Spent feeder tape drops into a recess at the front and rear of a bench machine, and this part lines that recess. It has to leave 485 mm clear in width and 380 mm in depth from the cabinet's face, whose sheet is 1.5 mm thick, and close the height from 15 to 290 mm above the bench. Behind it are live electrics, reached through an opening covered by a 400 x 140 mm panel centred 126 mm up; the panel's M4 screws sit at x 0 and ±186, 64 mm above and below its centre. A tape chute hangs from M4 screws at x 0 and ±170, 272 mm up. Air tubes pass both sides through 34 mm grommets, 320 mm in and 232 mm up. It sees only knocks and scraps of tape, and 400 are needed a year.

Three walls in one folded piece leave no seam in the corners where tape collects. I cut it from 1.5 mm DC01 by laser and make two bends with a 2 mm inside radius. The metal lies outside the clear space, so the full 485 x 380 mm remains. The sides stop 1.5 mm short of the cabinet's face, behind its sheet.

The access opening is 344 x 104 mm, so the panel overlaps it by 28 mm at the ends and 18 mm above and below. That leaves room for the screws outside the opening. All nine M4 positions are 5.4 mm holes for clinch nuts, because the sheet is too thin to tap. Each side has one 34 mm grommet hole. The piece is welded in and coated with the cabinet.

The model, in CadQuery:

```python
"""Recess wall."""

import cadquery as cq

CLINCH = {3: (4.2, 6.3, 1.5), 4: (5.4, 7.9, 2), 5: (6.4, 8.7, 2)}  # hole, body, height
WIDTH = 900
UNDERSIDE = 15
SEAM = 290
SIDE = WIDTH / 2
SHEET, BEND_R = 1.5, 2
RECESS_X, RECESS_DEPTH = (-222, 263), 380
RECESS_MID = sum(RECESS_X) / 2
ACCESS_SIZE, ACCESS_Z = (400, 140), 126
ACCESS_SCREWS = [(x, ACCESS_Z + z) for x in (-186, 0, 186) for z in (-64, 64)]
GROMMET_Y, GROMMET_Z, GROMMET_HOLE = 320, 232, 34
CHUTE_SCREWS = [(x, 272) for x in (-170, 0, 170)]

half = RECESS_X[1] - RECESS_MID
height = SEAM - UNDERSIDE

recess = (
    cq.Workplane("XY", origin=(0, SHEET, UNDERSIDE))
    .box(2 * half, RECESS_DEPTH - SHEET, height, centered=(True, False, False))
    .edges("|Z and >Y")
    .fillet(BEND_R)
)
part = (
    cq.Workplane("XY", origin=(0, SHEET, UNDERSIDE))
    .box(2 * (half + SHEET), RECESS_DEPTH, height, centered=(True, False, False))
    .edges("|Z and >Y")
    .fillet(BEND_R + SHEET)
    .cut(recess)
)

back = cq.Workplane("XZ", origin=(0, RECESS_DEPTH + SHEET, 0))
window = (
    back.center(0, ACCESS_Z)
    .rect(ACCESS_SIZE[0] - 56, ACCESS_SIZE[1] - 36)
    .extrude(2 * SHEET)
    .edges("|Y")
    .fillet(8)
)
screws = back.pushPoints(ACCESS_SCREWS + CHUTE_SCREWS).circle(CLINCH[4][0] / 2).extrude(SHEET)
grommets = (
    cq.Workplane("YZ", origin=(-SIDE, GROMMET_Y, GROMMET_Z))
    .circle(GROMMET_HOLE / 2)
    .extrude(WIDTH)
)

result = part.cut(window).cut(screws).cut(grommets)
```
